Job: pass the torque of a 24 V motor to the first gear of a robot's wheel drive.

- Mating gear: module 1, 96 teeth, 20° pressure angle, 10 mm wide, hardened. Centre distance 56.5 mm.
- Motor shaft: 7.97 mm, 11 mm long beyond its shoulder, with a 2 × 2 × 10 parallel key. The mating gear's teeth start level with the shoulder.
- The motor's bearings must not be loaded in fitting, so nothing may be pressed or driven onto the shaft.
- Torque 0.73 N m rated, 2.1 N m peak, both ways, at 2,750 rpm.
- Runs in grease in a closed case.
- Two are needed for the one robot built in a year.

The centre distance sets the teeth: 2 × 56.5 - 96 = 17, which is also about the fewest that a 20° hob cuts without undercutting.

Peak torque puts 2.1 N m / 8.5 mm = 247 N on a tooth, about 82 MPa of bending over the 10 mm mesh. Strength is easy; wear at 2,750 rpm decides. So the pinion is 16MnCr5, hobbed, case hardened 0.3 mm deep and ground in the bore.

The bore is 8 mm, a slip fit on the 7.97 mm shaft, held by retaining compound while the key carries the torque. The 1 mm deep keyway lies under a tooth, which leaves about 2 mm of metal to the nearest root. At 11 mm the pinion fills the shaft's free length and covers the whole width of the mating gear.

The model, in CadQuery:

```python
"""Motor pinion."""

import math
import cadquery as cq

PINION_Z = 17
MODULE_1 = 1
BACKLASH = 0.08
PINION_W = 11
KEYWAY = {2: (1.2, 1), 5: (3, 2.3), 6: (3.5, 2.8)}  # DIN 6885: depth in the shaft and in the hub


def polar(r, angle):
    return (r * math.cos(math.radians(angle)), r * math.sin(math.radians(angle)))


def gear_outline(module, teeth):
    """Involute teeth of 20 degrees, one on the x axis."""
    r = module * teeth / 2
    base, root, tip = r * math.cos(math.radians(20)), r - 1.25 * module, r + module

    def involute(radius):
        angle = math.acos(min(base / radius, 1))
        return math.tan(angle) - angle

    def flank(radius, side, turn):
        return polar(radius, turn + side * math.degrees((math.pi * module / 2 - BACKLASH) / (2 * r) + involute(r) - involute(radius)))

    foot = max(base, root)
    outline = cq.Workplane("XY").moveTo(*flank(root, -1, 0))
    for k in range(teeth):
        turn = k * 360 / teeth
        if k > 0:
            outline = outline.lineTo(*flank(root, -1, turn))
        if foot > root:
            outline = outline.lineTo(*flank(foot, -1, turn))
        outline = outline.threePointArc(flank(r, -1, turn), flank(tip, -1, turn))
        outline = outline.lineTo(*flank(tip, 1, turn))
        outline = outline.threePointArc(flank(r, 1, turn), flank(foot, 1, turn))
        if foot > root:
            outline = outline.lineTo(*flank(root, 1, turn))
    return outline.close()


def hub_keyway(d, width, length):
    depth = d / 2 + KEYWAY[width][1]
    return cq.Workplane("XY").box(depth, width, length, centered=(False, True, False))


def make_motor_pinion():
    bore = cq.Workplane("XY").circle(8 / 2).extrude(PINION_W)
    return (
        gear_outline(MODULE_1, PINION_Z)
        .extrude(PINION_W)
        .cut(bore)
        .cut(hub_keyway(8, 2, PINION_W))
    )


result = make_motor_pinion()
```
